- Front wall of a robot's upper arm: carries the front pivots of shoulder roll and elbow, and closes the arm in front of two servos.
- Datum: midway between the two axes; x to the arm's outer side, y back, z up, mm.
- Pivots: M2 screws on the axes at x 0, z ±22, each through a 9 mm spacer that stands on y -16.
- Servos: cases x ±5.9, from z ±5.1 to ±27.9, bottoms at y -14. Foam 8 x 8 x 1.5, centred at z ±16.5, is to be pressed to 1 mm.
- Arm bridge: a 1 mm tab on y -16, with Ø2.2 holes at x 1.9, z ±6.5. Its wall stands at x 5.9 to 6.9, 17.5 tall.
- Room on the inner side: to x -7.5.
- A fall puts 100 N along x on a pivot.
- 1,000 a year; indoors.

Pivots, foam and bridge all meet one plane, so the piece is a plate with its faces at y -16 and -15, 1 mm thick. It is laser-cut from 5052-H32, with one flange bent along the inner side. The pivots' and the bridge's screws go into M2 threads in the plate, since no nut fits in the 1 mm before the servos.

The ends are round, with a radius of 5.5. The outer edge is cut back to x 4.9 over the middle, to let the bridge's wall and its bend pass. A long opening on the inner side leaves a strip 6.1 wide there.

In a fall, 100 N at a pivot acts 15.5 mm from the nearest bridge screw. The strip alone would see about 260 MPa, over the sheet's yield of some 195. The flange, 39 long, runs past the opening as a second chord and shares that bending. It stands 0.1 clear of the servos.

CAD program (build123d, mm):

```python
"""Arm front plate. The origin lies midway between shoulder roll and elbow; the flange is on the arm's inner side."""

from math import acos, degrees, radians, sin, tan
from build123d import *

T, BEND_R = 1.0, 1.0
SETBACK = BEND_R + T                    # from the outer corner of a square bend to the flat
TAPPED = 2.0
BEND_HOLE = 1.6
PLAY = 0.1
SERVO_W = 11.8
SERVO_H = 24.0
SERVO_END = SERVO_W / 2                 # output axis to the near end
POCKET = SERVO_H + 1.0
HORN_FACE = 8.1
SPACER_H = 2.0
PIVOT_GAP = SPACER_H + PLAY
SPAN = PIVOT_GAP + T + POCKET + HORN_FACE
CHEEK = SPAN / 2                        # middle to the inner face of the sheet that turns on a pivot
CASE_FRONT = -CHEEK + PIVOT_GAP + T     # the wall under a roll servo's bottom
ARM, ARM_BRIDGE_H = 44.0, 17.5
ARM_SCREWS = [(1.9, z) for z in (-6.5, 6.5)]
X = Vector(1, 0, 0)
Y = Vector(0, 1, 0)


def at_x(x):
    """Sketch plane (y, z) of a wall from x to x + T."""
    return Plane.YZ.offset(x)


def at_y(y):
    """Sketch plane (x, z) of a wall from y to y + T."""
    return Plane.XZ.offset(-y - T)


def outline(*nodes):
    """A face, anticlockwise through corners (x, y), rounded corners (x, y, r) and round ends ((x, y), r)."""
    eyes = [(Vector(n[0]), n[1]) if isinstance(n[0], tuple) else (Vector(n[:2]), 0) for n in nodes]
    sides, arcs = [], []
    for (a, ra), (b, rb) in zip(eyes, eyes[1:] + eyes[:1]):
        out = (b - a).normalized().rotate(Axis.Z, -degrees(acos((ra - rb) / (b - a).length)))
        sides.append([a + out * ra, b + out * rb])
    ways = [(b - a).normalized() for a, b in sides]
    for k, node in enumerate(nodes):
        if len(node) == 3:
            back = node[2] * tan(radians(ways[k - 1].get_angle(ways[k])) / 2)
            sides[k - 1][1] -= ways[k - 1] * back
            sides[k][0] += ways[k] * back
        if (sides[k][0] - sides[k - 1][1]).length > 1e-6:
            arcs.append(Edge.make_tangent_arc(sides[k - 1][1], ways[k - 1], sides[k][0]))
    return Face(Wire(arcs + [Edge.make_line(a, b) for a, b in sides if (b - a).length > 1e-6]))


def holes(d, *points):
    with Locations(*points):
        Circle(d / 2, mode=Mode.SUBTRACT)


def notch(x0, y0, x1, y1, r=0.0):
    add(outline(*[(x, y, r) for x, y in ((x0, y0), (x1, y0), (x1, y1), (x0, y1))]), mode=Mode.SUBTRACT)


def bend(corner, a, b, *spans, marks=()):
    """A bend whose legs run from the outer corner along a and b. Spans and marks (holes or slots on the bend line) lie along its axis."""
    half, middle = radians(a.get_angle(b)) / 2, (a + b).normalized()
    along = Vector(*map(abs, a.cross(b).normalized()))
    centre = Vector(corner) + middle * (SETBACK / sin(half))
    rays = [(Vector(corner) + leg * (SETBACK / tan(half)) - centre).normalized() for leg in (a, b)]
    arcs = [Edge.make_three_point_arc(centre + rays[0] * r, centre - middle * r, centre + rays[1] * r) for r in (BEND_R, SETBACK)]
    section = Face(Wire(arcs + [Edge.make_line(centre + ray * BEND_R, centre + ray * SETBACK) for ray in rays]))
    for start, end in spans:
        extrude(Pos(along * start) * section, end - start, dir=along)
    for mark in marks:
        start, end = mark if isinstance(mark, tuple) else (mark, mark)
        inside, depth = Plane(centre + along * start - middle * 0.4, x_dir=along, z_dir=-middle), SETBACK - 0.2
        radii = [flare * BEND_HOLE / 2 for flare in (0.65, 1.25)]  # bending opens it on the outside
        if start == end:
            add(Solid.make_cone(*radii, depth, inside), mode=Mode.SUBTRACT)
        else:
            mouths = [inside.offset(z) * outline(((0, 0), r), ((end - start, 0), r)).outer_wire() for z, r in zip((0, depth), radii)]
            add(Solid.make_loft(mouths, ruled=True), mode=Mode.SUBTRACT)


front, side, z1, slot = CASE_FRONT - T, SERVO_END + PLAY, 19.5, 11.5
x0 = -side - T + SETBACK
end = (side - x0) / 2
with BuildPart() as part:
    with BuildSketch(at_y(front)):
        add(outline(((x0 + end, -ARM / 2), end), ((x0 + end, ARM / 2), end)))
        notch(SERVO_END - BEND_R, -ARM_BRIDGE_H / 2 - 0.5, side + 2, ARM_BRIDGE_H / 2 + 0.5, 0.5)
        notch(x0 - 4, -slot, -1.2, slot, 3.5)
        holes(TAPPED, (0, ARM / 2), (0, -ARM / 2), *ARM_SCREWS)
    extrude(amount=T)
    with BuildSketch(at_x(-side - T)):
        add(outline((front + SETBACK, -z1), (front + 6.5, -z1, 3), (front + 6.5, z1, 3), (front + SETBACK, z1)))
    extrude(amount=T)
    bend((-side - T, front, 0), X, Y, (-z1, -slot), (slot, z1), marks=(-15.5, 15.5))

result = part.part
```
